- First stage of an evaporative detector: a gas jet sprays solvent into it, large drops must fall out, and fine mist goes on into a heated tube.
- Datum: the horizontal spray axis at the rear face of an upright support sheet; z runs along the spray.
- Nebuliser: M12x1 thread coming through the sheet and reaching z = 11; its tip is at z = 18.
- Heated tube, up to 90 °C: M20x1 outside thread from its open end at z = 48 to a shoulder at z = 68, 16 mm bore. A 10 mm thick lock nut on that thread fixes the chamber's angle.
- An M6 x 25 set screw from above serves as a target across the jet.
- Drain: M6 hose barb pointing straight down, standing 11 mm proud.
- The assembly is withdrawn through an opening whose edge is 30 mm below the axis.
- Organic solvents, near atmospheric pressure. 1,000 a year.

Two coaxial threads and a round cavity make this a turned part. I use 316 because solvent vapour fills it. The M6 threads for drain and target follow on the mill.

The outside is 36 mm in diameter. With the 11 mm barb it reaches 29 mm below the axis and passes the opening with 1 mm to spare. The length is 56 mm, which leaves 12 mm before the tube's shoulder for the 10 mm lock nut.

Inside, a 12 mm bore takes the nebuliser, then the cavity opens to 19 mm. The target stands at z = 36, 18 mm beyond the nebuliser's tip. Screwed in until 3 mm stands proud, it crosses the axis by 4 mm, so the jet must go round it and large drops strike it. The drain lies underneath at z = 28. The heated tube's end has a 16 mm bore inside the 19 mm cavity, which makes a 1.5 mm dam, and liquid runs to the drain rather than into the tube.

CAD program (OpenSCAD, mm):

```openscad
// Spray chamber. The y axis points down as it is mounted.

$fn = 96;
eps = 0.01;

SPRAY_D = 36;
SPRAY_L = 56;

// [y, z, turn about x that points the hole's axis outwards]
SPRAY_HOLES = [[SPRAY_D / 2, 28, -90], [-SPRAY_D / 2, 36, 90]];

// A hole that goes down from the origin.
module drill(d, depth) {
    translate([0, 0, -depth])
        cylinder(d = d, h = depth + eps);
}

// Revolves a list of [diameter, z] about the z axis.
module turned(profile) {
    rotate_extrude()
        polygon(concat(
            [[0, profile[0][1]]],
            [for (p = profile) [p[0] / 2, p[1]]],
            [[0, profile[len(profile) - 1][1]]]
        ));
}

difference() {
    turned([[SPRAY_D - 2, 0], [SPRAY_D, 1], [SPRAY_D, SPRAY_L - 1], [SPRAY_D - 2, SPRAY_L]]);

    translate([0, 0, SPRAY_L]) {
        drill(12, SPRAY_L + eps);
        drill(20, 10);
        drill(19, SPRAY_L - 12);
    }

    for (h = SPRAY_HOLES)
        translate([0, h[0], h[1]])
            rotate([h[2], 0, 0])
                drill(6, 10);
}
```
